The base carries the live parts of a 63 A, 400 V switch and hangs it in a cabinet. We need 50,000 a year.

Datum: centre of the rear face, Z forward, Y along the current.

- Rail 35 x 7.5 along X, centred; or M4 screws at ±(12.5, 35).
- Poles at X -16, 0, 16. At both ends: copper strip 8 x 3, underside Z 22.3, shoulder 9.2 wide from Y 16.4; wire clamp 9.4 wide at Y 23.1, sweeping Z 14 to 35.
- Bridges 8 x 27.4 move between Z 14.7 and 20.7 on 7.8 mm springs seated at Z 6.6, 20 N each. Pusher legs 10.8 x 3.2 at Y 0.
- End covers 44.4 wide above Z 22.3.
- Head on Z 39, screws at ±(9.3, -14.4).
- Release slider at X 8, -Y side, 10.8 wide with 13.4 flanges.
- Spring clip 0.4 thick, foot 8.2 wide, at Y 18.7.

Arcs burn beside the bridges.

Live parts, arcs and screw loads call for a stiff, flame-retardant insulator, so I mould it in PA6-GF30 V0. The cavity forms the back, the core forms the chambers, and four slides form the sides and terminal pockets.

Unbroken 2.4 mm walls part the arc chambers. Between the 9.8 mm terminal pockets the walls would be 6.2 mm thick, so 3.4 mm slots core them to 1.4 mm a side. Each strip's shoulder is pressed into a slot 0.1 mm narrower. The spring wells are 8.4 mm wide.

The rail recess is 35.4 mm. Two hooks at the outer edges stand 3.2 mm into it, behind one lip, and with the slider opposite they hold at three points. Their flare lets the body tilt on.

Four hollow dowels, 4.9 mm across and 4 mm high, place the head and lengthen the creepage path from the terminals to its screws. The back is pocketed to keep the walls even.

The part in CadQuery (millimetres):

```python
"""Base."""

from math import cos, radians, sin, tan
import cadquery as cq

DRAFT, ROUND_DRAFT, FIT, PRESS, WALL = 0.5, 0.7, 0.2, 0.05, 1.8
SIDES = (-1, 1)
WIDTH, HEIGHT, DEPTH = 50, 61, 39
PITCH = 16
POLES = (-PITCH, 0, PITCH)
PHASE_WALLS = (-PITCH / 2, PITCH / 2)
EAR_X, EAR_Y, EAR_R, EAR_T, EAR_FLANK, EAR_HOLE = 12.5, 35, 5, 3.5, 55, 4.5  # for two M4 screws
EAR_WINDOW, EAR_WINDOW_TOP, EAR_RELIEF, DIMPLE_D = 9, 9, 0.4, 2.4
RAIL_W, RAIL_FLOOR, RAIL_SLOT, HOOK_REACH, HOOK_FLARE = 35.4, 5, 1.3, 3.2, 0.5  # top-hat rail 35 x 7.5, IEC 60715
BAND, RIB, SIDE_CUT, SIDE_RECESS = 12, 2, 2, 19
POCKET_X, FOOT_POCKET, RAIL_POCKET = 21, 9.5, 11.5
GROOVE_W, GROOVES = 6, ((-18.5, 20.5), (0, 23), (18.5, 20.5))  # Y, and Z of the closed end
MOUTH_W = 9.8
MOUTH_Z = 11.3
CHAMBER_Y, CHAMBER_Z, PHASE_WALL, TERMINAL_WALL = 14.2, 13, 2.4, 18.4
WELL_D, WELL_Z, THROAT_Y = 8.4, 6.6, 5.1
CORE_W, CORE_Y = 3.4, (18.6, 27.5)  # slots in the phase walls
SCREW_X = 9.3
SCREW_Y = 14.4
BOSS_R = 2.8
PILOT = 2.3
PILOT_DEPTH = 11
SCREW_HOLE = 3.2
DOWEL_D, DOWEL_H = 4.9, 4  # hollow dowels that place the head and keep its screws 10 of creepage from the terminals
COVER_W = 44.4
COVER_T = 1.6
COVER_Z = 22.3
TOOTH_TOP, TOOTH_TIP, TOOTH_H = 5, 2.6, 3
SLIDER_X = 8
SLIDER_W = 10.8
SLIDER_ROOF = 6.8
FLANGE_W = 13.4
LIP_T = 2
WINDOW_Y = (19.2, 27)
LATCH_POST = 2.4
LATCH_POST_L = 2.8
LATCH_AXIS = 3.3
LATCH_FLOOR = LATCH_AXIS - 2.2
CLIP_T = 0.4
CLIP_W = 5.2
CLIP_FOOT = 8.2
CLIP_FOOT_H = 2.5
CLIP_Y = 18.7
CLIP_END = 10
COPPER_W = 8
STRIP_T = 3
STRIP_Z = 22.3
STRIP_Y = (6, 16.4, 18.8, 26.5)
SHOULDER_W = 9.2
TIP_D = 6
TIP_H = 0.8
LEG_W = 10.8
LEG_T = 3.2
SKIN = 2


def up(z):
    return cq.Plane((0, 0, z), (1, 0, 0), (0, 0, 1))


def down(z):
    """A sketch plane that faces the back; its y runs against Y."""
    return cq.Plane((0, 0, z), (1, 0, 0), (0, 0, -1))


def end_face(side, y=HEIGHT / 2):
    """A sketch plane on a terminal face, looking in; its y is Z."""
    return cq.Plane((0, side * y, 0), (side, 0, 0), (0, -side, 0))


def block(plane, x0, x1, y0, y1, depth, taper=0):
    """A block on a sketch plane, its rectangle given by its edges."""
    solid = (
        cq.Workplane("XY")
        .center((x0 + x1) / 2, (y0 + y1) / 2)
        .rect(abs(x1 - x0), abs(y1 - y0))
        .extrude(depth, taper=taper)
    )
    return cq.Workplane(obj=solid.val().moved(cq.Location(plane)))


def pin(plane, x, y, radius, depth, taper):
    """A round pin with draft on a sketch plane."""
    tip = radius - depth * tan(radians(taper))
    return cq.Workplane(obj=cq.Solid.makeCone(radius, tip, depth, plane.toWorldCoords((x, y, 0)), plane.zDir))


def cover_outline(plane, grow):
    """The terminal cover's panel with its two teeth."""
    points = [(-COVER_W / 2, DEPTH), (-COVER_W / 2, COVER_Z)]
    for x in PHASE_WALLS:
        points += [
            (x - TOOTH_TOP / 2, COVER_Z),
            (x - TOOTH_TIP / 2, COVER_Z - TOOTH_H),
            (x + TOOTH_TIP / 2, COVER_Z - TOOTH_H),
            (x + TOOTH_TOP / 2, COVER_Z),
        ]
    points += [(COVER_W / 2, COVER_Z), (COVER_W / 2, DEPTH)]
    return cq.Workplane(plane).polyline(points).close().offset2D(grow, "intersection")


end, side, rail = HEIGHT / 2, WIDTH / 2, RAIL_W / 2
base = cq.Workplane("XY").rect(WIDTH, HEIGHT).extrude(DEPTH)

# Recesses and grooves of the two sides
for s in SIDES:
    for e in SIDES:
        base = base.cut(block(up(0), s * (side - SIDE_CUT), s * side, e * BAND / 2, e * (end - SKIN), SIDE_RECESS))
    for y, z in GROOVES:
        base = base.cut(
            block(up(z), s * (side - SIDE_CUT), s * side, y - GROOVE_W / 2, y + GROOVE_W / 2, DEPTH - z)
        )

# Rail recess and the cored back
base = base.cut(block(up(0), -side - 1, side + 1, -rail, rail, RAIL_FLOOR, DRAFT))
slot = FLANGE_W / 2 + FIT
notch = CLIP_FOOT / 2 + 1.4
pocket = (
    cq.Workplane("XY")
    .polyline([
        (notch, rail + WALL),
        (POCKET_X, rail + WALL),
        (POCKET_X, end - WALL),
        (RIB / 2, end - WALL),
        (RIB / 2, CLIP_Y + WALL),
        (notch, CLIP_Y + WALL),
    ])
    .close()
    .extrude(FOOT_POCKET, taper=DRAFT)
)
base = base.cut(pocket).cut(pocket.mirror("YZ"))
base = base.cut(block(up(0), -POCKET_X, -RIB / 2, -rail - WALL, WALL - end, FOOT_POCKET, DRAFT))
base = base.cut(block(up(0), SLIDER_X + slot + WALL, POCKET_X, -rail - WALL, WALL - end, FOOT_POCKET, DRAFT))
notch = CLIP_W / 2 + 1.2
pocket = (
    cq.Workplane("XY")
    .polyline([
        (RIB / 2, BAND / 2),
        (POCKET_X, BAND / 2),
        (POCKET_X, rail),
        (notch, rail),
        (notch, CLIP_END - 1.2),
        (RIB / 2, CLIP_END - 1.2),
    ])
    .close()
    .extrude(RAIL_POCKET, taper=DRAFT)
)
base = base.cut(pocket).cut(pocket.mirror("YZ"))
for s in SIDES:
    base = base.cut(block(up(0), s * RIB / 2, s * POCKET_X, -BAND / 2, -rail, RAIL_POCKET, DRAFT))
base = base.cut(cq.Workplane(up(RAIL_FLOOR)).circle(DIMPLE_D / 2).extrude(0.3))

# Fixed hooks, one at each side; with the slider they hold the rail at three points
for s in SIDES:
    base = base.union(
        block(
            down(RAIL_FLOOR - RAIL_SLOT),
            s * POCKET_X, s * side, HOOK_REACH - rail, -rail - WALL,
            RAIL_FLOOR - RAIL_SLOT, DRAFT,
        )
    )
flare = (  # flared, so that the base tilts on and off
    cq.Workplane("YZ")
    .center(rail - HOOK_REACH, RAIL_FLOOR - RAIL_SLOT)
    .polyline([(0, -HOOK_FLARE), (HOOK_REACH - FIT, 0), (0, 0)])
    .close()
    .extrude(side, both=True)
)
base = base.cut(flare)

# Seat of the rail clip, cored on both sides of the rib
for s in SIDES:
    base = base.cut(
        block(up(RAIL_FLOOR), s * RIB / 2, s * (CLIP_W / 2 + 0.1), CLIP_END, rail, RAIL_POCKET - RAIL_FLOOR, DRAFT)
    )
base = base.cut(
    block(
        up(0),
        -CLIP_W / 2 - FIT, CLIP_W / 2 + FIT, CLIP_END - FIT, CLIP_Y + CLIP_T + 0.3,
        RAIL_FLOOR + CLIP_T + 0.1, DRAFT,
    )
)
base = base.cut(block(up(0), PRESS - CLIP_FOOT / 2, CLIP_FOOT / 2 - PRESS, CLIP_Y, CLIP_Y + CLIP_T, CLIP_FOOT_H))

# Slider's T-slot, and the post with a pip for its spring
base = base.cut(
    block(
        up(0),
        SLIDER_X - SLIDER_W / 2 - FIT, SLIDER_X + SLIDER_W / 2 + FIT, -end - 1, 1 - rail,
        LIP_T + 0.1,
    )
)
base = base.cut(
    block(
        end_face(-1),
        -SLIDER_X - slot - 0.1, -SLIDER_X + slot + 0.1, LIP_T - 0.1, SLIDER_ROOF + 0.1,
        end - rail + 0.5, DRAFT,
    )
)
base = base.union(
    block(
        down(SLIDER_ROOF + 0.2),
        SLIDER_X - LATCH_POST / 2, SLIDER_X + LATCH_POST / 2, WINDOW_Y[1], WINDOW_Y[1] + LATCH_POST_L,
        SLIDER_ROOF + 0.2 - LATCH_FLOOR - FIT, DRAFT,
    )
)
base = base.union(
    cq.Workplane(end_face(-1, WINDOW_Y[1] + 0.5)).center(-SLIDER_X, LATCH_AXIS).circle(1).extrude(1.6)
)

# Ears; over each a window for the screw's washer and a relief for its head
apex = EAR_Y + EAR_R / cos(radians(EAR_FLANK))
foot = (apex - end + 1) / tan(radians(EAR_FLANK))
arc_x, arc_y = EAR_R * sin(radians(EAR_FLANK)), EAR_Y + EAR_R * cos(radians(EAR_FLANK))
ear = (
    cq.Workplane("XY")
    .moveTo(EAR_X - foot, end - 1)
    .lineTo(EAR_X + foot, end - 1)
    .lineTo(EAR_X + arc_x, arc_y)
    .threePointArc((EAR_X, EAR_Y + EAR_R), (EAR_X - arc_x, arc_y))
    .close()
    .extrude(EAR_T, taper=1)
)
base = base.union(ear).union(ear.rotate((0, 0, 0), (0, 0, 1), 180))
for s in SIDES:
    base = base.cut(cq.Workplane("XY").center(s * EAR_X, s * EAR_Y).circle(EAR_HOLE / 2).extrude(EAR_T))
    x0, x1 = EAR_X - EAR_WINDOW / 2, EAR_X + EAR_WINDOW / 2
    base = base.cut(block(end_face(s), x0, x1, EAR_T, EAR_WINDOW_TOP, WALL + 0.3))
    base = base.cut(block(end_face(s), x0, x1, EAR_WINDOW_TOP, COVER_Z, EAR_RELIEF))

# Arc chambers, throats that guide the bridges, slots for the carrier's legs, wells for the springs
outer = side - SIDE_CUT - 1.3
for x in POLES:
    x0, x1 = max(x - (PITCH - PHASE_WALL) / 2, -outer), min(x + (PITCH - PHASE_WALL) / 2, outer)
    for e in SIDES:
        base = base.cut(block(down(DEPTH), x0, x1, e * THROAT_Y, e * CHAMBER_Y, DEPTH - CHAMBER_Z, DRAFT))
    base = base.cut(
        block(
            down(DEPTH),
            x - COPPER_W / 2 - 0.45, x + COPPER_W / 2 + 0.45, -CHAMBER_Y, CHAMBER_Y,
            DEPTH - CHAMBER_Z, DRAFT,
        )
    )
leg_x, leg_y = (LEG_W + 0.8) / 2, (LEG_T + 0.7) / 2
for x in POLES:
    base = base.cut(block(down(DEPTH), x - leg_x, x + leg_x, -leg_y, leg_y, DEPTH - WELL_Z, DRAFT))
    base = base.cut(pin(down(CHAMBER_Z), x, 0, WELL_D / 2, CHAMBER_Z - WELL_Z, ROUND_DRAFT))

# Bosses and hollow dowels for the head's screws
screws = [(s * SCREW_X, e * SCREW_Y) for s in SIDES for e in SIDES]
for x, y in screws:
    base = base.union(pin(up(CHAMBER_Z), x, y, BOSS_R - 0.1, DEPTH - CHAMBER_Z, DRAFT))
for x, y in screws:
    base = base.union(pin(up(DEPTH), x, y, DOWEL_D / 2, DOWEL_H, ROUND_DRAFT))
for x, y in screws:
    base = base.cut(pin(down(DEPTH + DOWEL_H), x, y, SCREW_HOLE / 2, DOWEL_H, ROUND_DRAFT))
    base = base.cut(pin(down(DEPTH), x, y, PILOT / 2 + 0.05, PILOT_DEPTH, ROUND_DRAFT))
for s in SIDES:
    for e in SIDES:
        x, y = s * (PITCH + 0.6) / 2, e * (CHAMBER_Y + 2)
        base = base.cut(
            block(
                up(RAIL_POCKET),
                x - CORE_W / 2, x + CORE_W / 2, y - 1.3, y + 1.3,
                DEPTH - PILOT_DEPTH - 1.5 - RAIL_POCKET, DRAFT,
            )
        )

# Cored phase walls
for x in PHASE_WALLS:
    for e in SIDES:
        base = base.cut(
            block(
                down(DEPTH),
                x - CORE_W / 2, x + CORE_W / 2, e * CORE_Y[0], e * CORE_Y[1],
                DEPTH - MOUTH_Z, DRAFT,
            )
        )
base = base.cut(  # the mould reaches the pip through here
    block(
        down(MOUTH_Z),
        SLIDER_X - 1.2, SLIDER_X + 1.2, WINDOW_Y[1] - 1.5, WINDOW_Y[1],
        MOUTH_Z - SLIDER_ROOF + FIT, DRAFT,
    )
)

# Terminal pockets, slots for the fixed contacts, under which the chambers vent, seats of the covers
for s in SIDES:
    wall = end_face(s, TERMINAL_WALL)
    vent = TERMINAL_WALL - CHAMBER_Y + 0.3
    for x in POLES:
        base = base.cut(
            block(end_face(s), x - MOUTH_W / 2, x + MOUTH_W / 2, MOUTH_Z, DEPTH + 1, end - TERMINAL_WALL, DRAFT)
        )
        base = base.cut(
            block(
                wall,
                x + PRESS - SHOULDER_W / 2, x + SHOULDER_W / 2 - PRESS, STRIP_Z, STRIP_Z + STRIP_T,
                TERMINAL_WALL - STRIP_Y[1],
            )
        )
        base = base.cut(
            block(
                wall,
                x - COPPER_W / 2 - 0.1, x + COPPER_W / 2 + 0.1, STRIP_Z - 0.05, STRIP_Z + STRIP_T + 0.05,
                vent, DRAFT,
            )
        )
        base = base.cut(
            block(
                wall,
                x - TIP_D / 2 - FIT, x + TIP_D / 2 + FIT, STRIP_Z - TIP_H - FIT, STRIP_Z + STRIP_T / 2,
                vent, DRAFT,
            )
        )
    base = base.cut(cover_outline(end_face(s), FIT).extrude(COVER_T + 0.05))

result = base
```
